- We need 3,000 handles a year for the door of a bench cabinet. The user pulls the door open with it and pushes it shut.
- Datum: the point on the door's flat front face midway between two screw holes. The holes lie 48 mm above and 48 mm below it.
- M4 screws come through the holes from behind and reach 5.5 mm beyond the face.
- The door's edge starts to round off 4.8 mm to the right of the holes' centres. The handle's feet must stay on the flat.
- Fingers up to 20 mm thick, and 80 mm wide together, pass behind the grip.
- Nothing may stand more than 80 mm in front of the face.
- Load: 20 N in use, and 27 N if someone forces the open door against its stop.
- Indoors, 5 to 40 °C, wiped with water and mild detergent.

A bent rod gives both the grip and the two feet in one piece. I use 8 mm mild steel, plated because it is wiped with water.

The diameter follows from the feet. An M4 thread leaves 2 mm of steel around it, and the foot reaches 4 mm from the hole's centre, inside the 4.8 mm of flat face. A 10 mm rod would hang over the rounded edge. Strength doesn't decide it: 27 N in the middle of the grip gives at most 27 x 96 / 4 / 50 = 13 MPa.

The rod's centre line stands 25 mm off the door, which leaves 21 mm for the fingers. Both bends have the same 8 mm radius on the centre line, so one bending tool makes them, and 80 mm of grip stays straight.

Each leg is straight for 17 mm. The hole is drilled 10.5 mm deep, so it ends before the bend, and its 8.5 mm of thread is longer than the screw's reach.

The part in CadQuery (millimetres):

```python
"""Handle. Ends on z = 0."""

import cadquery as cq

HANDLE_PITCH = 96
HANDLE_REACH = 25
HANDLE_D = 8
HANDLE_BEND = 8
HANDLE_THREAD = 4
HANDLE_TAP = 8.5
HANDLE_CORE = 3.3
HANDLE_DRILL = 10.5

y = HANDLE_PITCH / 2
path = (
    cq.Workplane("YZ")
    .moveTo(-y, 0)
    .lineTo(-y, HANDLE_REACH - HANDLE_BEND)
    .tangentArcPoint((-y + HANDLE_BEND, HANDLE_REACH), relative=False)
    .lineTo(y - HANDLE_BEND, HANDLE_REACH)
    .tangentArcPoint((y, HANDLE_REACH - HANDLE_BEND), relative=False)
    .lineTo(y, 0)
    .wire()
)
handle = cq.Workplane("XY", origin=(0, -y, 0)).circle(HANDLE_D / 2).sweep(path.val())

ends = cq.Workplane("XY").pushPoints([(0, -y), (0, y)])
handle = handle.cut(ends.circle(HANDLE_THREAD / 2).extrude(HANDLE_TAP))

ends = cq.Workplane("XY").pushPoints([(0, -y), (0, y)])
handle = handle.cut(ends.circle(HANDLE_CORE / 2).extrude(HANDLE_DRILL))

result = handle
```
